A toy quadcopter's battery is clicked in from below by a child and charged outside the craft. This part is the tub that holds cell and charger; a flat lid closes it at z = 17.

Datum: floor under the craft's middle; x left, y toward the tail, z up, in mm.
- Contents: a cell of 19 × 37 × 8, and an upright board 19.4 wide, 10.8 high and 0.8 thick, its rear face at y = −12.
- A USB-C shell, 8.94 × 3.26 and upright, opens to the left at y = −14.4, z = 11.4.
- Two contact blades enter from above at y = −14.6, down to z = 15.2.
- Bay: walls 22.4 apart, end stops at y = −17.5 and 27.9.
- A sprung catch, 8.2 wide, holds at z = 11.7 and reaches to y = −18.2. Two hooks at x = ±7.5 to ±9.8 hold at z = 9.4 and reach to y = 28.6.
- Stay above z = 4.
- The cell must be vented. Falls of 1.5 m.
- 100,000 a year.

The case needs stiff catches and a lid that can be welded on, so it is injection-moulded ABS with 0.9 mm walls.

It is 22 mm wide, 0.2 mm a side less than the bay. At the front, where the board stands, the tub goes down to z = 4.8 for grip and for the board's height. Behind y = −7 it rises to 6, which is enough for the cell.

A tab 10 mm wide and 1.2 mm thick rests on the front catch. Two heels at the rear, with their undersides at z = 9.5, rest on the hooks. All three overlap by 0.5 to 0.6 mm. With the front catch pushed away, the case swings down about its heels. Over tab and heels it is 48 mm long.

Two ribs behind the board and one before it stand 0.1 mm from its faces, so it drops in without screws. A notch, open at the rim, lets the USB shell come down with it, and another, 8 mm wide, opens the front wall at the contacts. Twelve slots of 1.2 × 6 mm in the floor span only 13.8 mm, and the cell, 19 mm wide, lies flat on them all and shuts them. They alone would leave gas with the gaps round the contacts and the USB shell. So four more slots of that size go crosswise through the deeper floor behind the board, at x = ±4 and y = −11 and −9. The floor there is 1.2 mm lower than the cell, so nothing lies on them, and together they open 28 mm².

CAD program (FreeCAD, mm):

```python
"""Battery case."""

import math
import FreeCAD as App
import Part
from FreeCAD import Vector

DRAFT = 1
WALL = 1  # ABS
BATTERY_W, BATTERY_FRONT, BATTERY_REAR, BATTERY_BOTTOM, BATTERY_TOP = 22, -17.3, 27.7, 6, 18
GRIP_REAR, GRIP_BOTTOM = -7, 4.8
TAB_W, TAB_Z, TAB_T, CATCH = 10, 11.8, 1.2, 1.5
HEEL_X, HEEL_Z = 7.6, 9.5
SIDE_STEP = 0.25  # behind the grip, the sides step in at the height of the heels
BATTERY_WALL = 0.9
RIM_Z = BATTERY_TOP - WALL
VENT_W, VENT_L, VENT_PITCH, VENT_Y = 1.2, 6, (4.2, 9.7), 9
GRIP_VENT_PITCH, GRIP_VENT_Y = (8, 2), -10  # in the deeper floor, where the cell can't shut them
USB_W, USB_H, USB_Y, USB_Z = 3.5, 9.3, -14.4, 11.4  # round a USB-C shell of 8.94 x 3.26
CHARGER_Y = -12
BOARD_T = 0.8


def tan(angle):
    return math.tan(math.radians(angle))


def both_sides(shape):
    return [shape, shape.mirror(Vector(0, 0, 0), Vector(1, 0, 0))]


def post(x, y, z0, z1, d, draft=DRAFT):
    """A round post or hole, d across at z0 and narrower toward z1."""
    high = abs(z1 - z0)
    return Part.makeCone(d / 2, d / 2 - high * tan(draft), high, Vector(x, y, z0), Vector(0, 0, z1 - z0))


def line(a, b):
    return Part.LineSegment(a, b).toShape()


def arc(a, b, c):
    return Part.Arc(a, b, c).toShape()


def rectangle(x0, x1, y0, y1, z, radius=0):
    if not radius:
        return Part.makePolygon([Vector(x0, y0, z), Vector(x1, y0, z), Vector(x1, y1, z), Vector(x0, y1, z), Vector(x0, y0, z)])
    r, m = radius, radius * (1 - math.sqrt(0.5))
    return Part.Wire([
        line(Vector(x0 + r, y0, z), Vector(x1 - r, y0, z)),
        arc(Vector(x1 - r, y0, z), Vector(x1 - m, y0 + m, z), Vector(x1, y0 + r, z)),
        line(Vector(x1, y0 + r, z), Vector(x1, y1 - r, z)),
        arc(Vector(x1, y1 - r, z), Vector(x1 - m, y1 - m, z), Vector(x1 - r, y1, z)),
        line(Vector(x1 - r, y1, z), Vector(x0 + r, y1, z)),
        arc(Vector(x0 + r, y1, z), Vector(x0 + m, y1 - m, z), Vector(x0, y1 - r, z)),
        line(Vector(x0, y1 - r, z), Vector(x0, y0 + r, z)),
        arc(Vector(x0, y0 + r, z), Vector(x0 + m, y0 + m, z), Vector(x0 + r, y0, z)),
    ])


def slab(x0, x1, y0, y1, z0, z1, draft=DRAFT, radius=0):
    """A rectangle in plan, true at z0 and narrower toward z1."""
    plan = rectangle(x0, x1, y0, y1, z0, radius)
    if not draft:
        return Part.Face(plan).extrude(Vector(0, 0, z1 - z0))
    d = abs(z1 - z0) * tan(draft)
    end = rectangle(x0 + d, x1 - d, y0 + d, y1 - d, z1, radius - d if radius else 0)
    return Part.makeLoft([plan, end], True, True)


def along_x(corners, x0, x1):
    points = [Vector(x0, y, z) for y, z in corners]
    return Part.Face(Part.makePolygon(points + points[:1])).extrude(Vector(x1 - x0, 0, 0))


def behind_grip(end, top):
    """The room behind the grip, with a draft of 2 degrees that rounds the two inward corners."""
    def plan(z):
        d = (z - GRIP_BOTTOM + 1) * tan(2)
        s, turn = d * math.sqrt(0.5), math.radians(22.5)
        left = [
            Vector(-14 + d, 32 - d, z),
            Vector(-14 + d, end - 6 + d + 2 * s, z),
            Vector(-8 - s, end + s, z),
            Vector(-8 - d * math.sin(turn), end + d * math.cos(turn), z),
            Vector(-8, end + d, z),
        ]
        right = [Vector(-p.x, p.y, p.z) for p in left]
        return Part.Wire([
            line(left[0], left[1]),
            line(left[1], left[2]),
            arc(left[2], left[3], left[4]),
            line(left[4], right[4]),
            arc(right[4], right[3], right[2]),
            line(right[2], right[1]),
            line(right[1], right[0]),
            line(right[0], left[0]),
        ])
    return Part.makeLoft([plan(GRIP_BOTTOM - 0.5), plan(top)], True, True)


def battery_form(inset):
    """The case, or with an inset the room in it: a tub that is wider and deeper at the grip end."""
    half, front, rear, top = BATTERY_W / 2 - inset, BATTERY_FRONT + inset, BATTERY_REAR - inset, RIM_Z + inset

    def tub(step, bottom):
        part = slab(step - half, half - step, front + step, rear, top, bottom + inset, 0.5, radius=1.4 - inset)
        edges = [e for e in part.Edges if e.CenterOfMass.z < bottom + inset + 0.1]
        return part.makeFillet(1.2 - inset, edges)

    form = tub(0, GRIP_BOTTOM).cut(behind_grip(GRIP_REAR - inset, HEEL_Z + inset))
    return form.fuse(tub(SIDE_STEP, BATTERY_BOTTOM)).removeSplitter()


def usb_notch():
    z = USB_Z - USB_H / 2 - 0.5
    notch = along_x([
        (USB_Y - USB_W / 2, z),
        (USB_Y + USB_W / 2, z),
        (USB_Y + USB_W / 2 + 0.13, z + 14),
        (USB_Y - USB_W / 2 - 0.13, z + 14),
    ], BATTERY_W / 2 - 2, BATTERY_W / 2 + 1)
    corners = [e for e in notch.Edges if abs(e.CenterOfMass.z - z) < 0.01 and abs(e.CenterOfMass.y - USB_Y) > 1]
    return notch.makeFillet(1, corners)


def contact_notch():
    y, z = BATTERY_FRONT - 1, RIM_Z - 1.2
    return Part.makeBox(8, CHARGER_Y - BOARD_T - y, BATTERY_TOP + 1 - z, Vector(-4, y, z))


def vent(x, y, z, angle=0):
    """A slot along x, turned by the angle."""
    r, reach = VENT_W / 2, (VENT_L - VENT_W) / 2
    plan = Part.Wire([
        line(Vector(-reach, -r, 0), Vector(reach, -r, 0)),
        arc(Vector(reach, -r, 0), Vector(reach + r, 0, 0), Vector(reach, r, 0)),
        line(Vector(reach, r, 0), Vector(-reach, r, 0)),
        arc(Vector(-reach, r, 0), Vector(-reach - r, 0, 0), Vector(-reach, -r, 0)),
    ])
    slot = Part.Face(plan).extrude(Vector(0, 0, 2))
    slot.Placement = App.Placement(Vector(x, y, z), App.Rotation(Vector(0, 0, 1), angle))
    return slot


half = BATTERY_W / 2
tip, top = BATTERY_FRONT - CATCH, TAB_Z + TAB_T

heels = both_sides(slab(HEEL_X, half - 0.2, BATTERY_REAR - 0.8, BATTERY_REAR + CATCH, RIM_Z, HEEL_Z, 0.5, radius=0.5))
tab = slab(-TAB_W / 2, TAB_W / 2, tip, BATTERY_FRONT + 0.7, TAB_Z, top, 0, radius=0.5)
tab = tab.cut(along_x([(tip - 0.1, top - 0.6), (tip + 0.6, top + 0.1), (tip - 0.1, top + 0.1)], -6, 6))
case = battery_form(0).multiFuse(heels + [tab]).removeSplitter()
case = case.cut(battery_form(BATTERY_WALL))

ribs = both_sides(slab(half - 1.9, half - 0.5, CHARGER_Y + 0.1, CHARGER_Y + 1.1, GRIP_BOTTOM + 0.6, RIM_Z - 1.5, 0.5))  # ribs hold the charge board
ribs.append(slab(-half + 0.5, -half + 2, CHARGER_Y - BOARD_T - 1.1, CHARGER_Y - BOARD_T - 0.1, GRIP_BOTTOM + 0.6, RIM_Z - 1.5, 0.5))
case = case.multiFuse(ribs).removeSplitter()
case = case.cut(usb_notch()).cut(contact_notch())

vents = [
    vent((i - 1.5) * VENT_PITCH[0], VENT_Y + (j - 1) * VENT_PITCH[1], BATTERY_BOTTOM - 0.5, 90)
    for i in range(4) for j in range(3)
]
vents.append(Part.makeCylinder(VENT_W / 2, 2, Vector(0, GRIP_REAR + 1.7, BATTERY_BOTTOM - 0.5)))
vents += [
    vent((i - 0.5) * GRIP_VENT_PITCH[0], GRIP_VENT_Y + (j - 0.5) * GRIP_VENT_PITCH[1], GRIP_BOTTOM - 0.5)
    for i in range(2) for j in range(2)
]
for hole in vents:
    case = case.cut(hole)
case = case.cut(post(0, BATTERY_REAR + 4.5, BATTERY_BOTTOM - 1, BATTERY_BOTTOM + 0.2, 15))  # thumb rest

result = case.removeSplitter()
Part.show(result)
```
